- Sits between a cap screw's head and a steel bracket, and spreads the clamping force.
- Screw, on the common axis: shank 9.5 mm, head 14.3 mm in diameter and 9.5 mm high. The washer stays loose on the shank but must not pass the head.
- Bracket: flat face with a round hole of 10.3 to 14.3 mm; the screw may sit hard against one side of the hole.
- Head and washer together may stand no more than 14 mm above the bracket.
- Clamping force: up to 13.6 kN.
- In view, indoors, with occasional condensation; the screw is stainless.
- Quantity: 200,000 a year.

The worst bracket hole is as wide as the screw head, so the washer alone carries the force across its edge. At 2.5 mm thick, the shear there is 13,600 / (π × 14.3 × 2.5) = 121 MPa, about the shear yield of 304. A 1.6 mm washer would see 189 MPa. The washer may still dish a little over the largest hole, which a tightening test must show. With the head it stands 12 mm high.

An outside diameter of 24 mm keeps 1.9 mm of overlap when screw and washer are both pushed to one side. The 10.7 mm bore runs freely on the shank and is well short of the head's diameter.

Stainless 304 matches the screw and needs no plating. A compound die pierces and blanks it in one stroke; the 6.65 mm rim is wide enough for that at this thickness. Tumbling rounds the edges to about 0.25 mm, and passivation finishes it.

The model, in OpenSCAD:

```openscad
// Washer.

$fn = 96;

WASHER_D = 24;
WASHER_BORE = 10.7;
WASHER_T = 2.5;
WASHER_EDGE = 0.25;

module washer() {
    rotate_extrude()
        offset(r = WASHER_EDGE)
            offset(delta = -WASHER_EDGE)
                translate([WASHER_BORE / 2, 0])
                    square([(WASHER_D - WASHER_BORE) / 2, WASHER_T]);
}

washer();
```
